Two upright posts stand on the deck of a postcard printer, one at each side of the card stack. Each carries a soft rubber sleeve, 12.7 mm across and 21 mm high, with a free bore of 5.8 mm. The sleeve should be stretched by about a tenth, so that it grips by itself but can still be twisted by hand, and it must not creep upwards as cards rub past. It is pushed on from above after the post is in place. The deck is 1.21 mm steel with a 4.1 mm hole for each post, open underneath. A passing card drags with less than 1 N. The post never has to come off again. Indoor use; 24,000 a year.

The sleeve settles the shank: 6.35 mm stretches a 5.8 mm bore by 9.5 per cent. To stop the sleeve creeping, the top carries a 7.2 mm head, 0.9 mm thick. It stands out only 0.43 mm all round, so the rubber can be pushed over it. The space under the head is 21.1 mm, just enough for the 21 mm sleeve. Its upper edge is rounded by 0.4 mm so that it doesn't cut the bore.

Below the shank a 4 mm tail passes through the deck and is spread underneath to 6 mm, 0.9 mm high. The shank's shoulder bears on top, so the deck is clamped between the two and no screw can work loose.

Head, shank and tail are all round and in line, which suits cold heading from C10C wire. At 24,000 a year that wastes far less metal than turning, and the soft steel spreads without cracking. Nickel plating keeps it from rusting.

The model, in CadQuery:

```python
"""Post core."""

import cadquery as cq

FRAME_T = 1.21
PIN_H = 22
TAIL_HEAD_H = 0.9
BIG_TAIL_D, BIG_TAIL_HEAD_D = 4, 6  # on 1/4 inch pins
POST_HEAD_D, POST_HEAD_H = 7.2, 0.9  # the sleeve is stretched over it, and can't creep up
ROD_D = 6.35
CHAMFER = 0.4


def staked_pin(d, tail_d, head_d):
    """A pin that stands on the deck, with its tail spread underneath."""
    tail = cq.Workplane("XY").circle(tail_d / 2).extrude(-FRAME_T)
    head = cq.Workplane("XY", origin=(0, 0, -FRAME_T)).circle(head_d / 2).extrude(-TAIL_HEAD_H)
    return (
        cq.Workplane("XY")
        .circle(d / 2)
        .extrude(PIN_H)
        .faces(">Z")
        .edges()
        .fillet(2 * CHAMFER)
        .union(tail)
        .union(head)
        .faces("<Z")
        .edges()
        .fillet(CHAMFER)
    )


pin = staked_pin(ROD_D, BIG_TAIL_D, BIG_TAIL_HEAD_D)
post_head = cq.Workplane("XY", origin=(0, 0, PIN_H)).circle(POST_HEAD_D / 2).extrude(-POST_HEAD_H)
core = pin.union(post_head).faces(">Z").edges().fillet(CHAMFER)

result = core
```
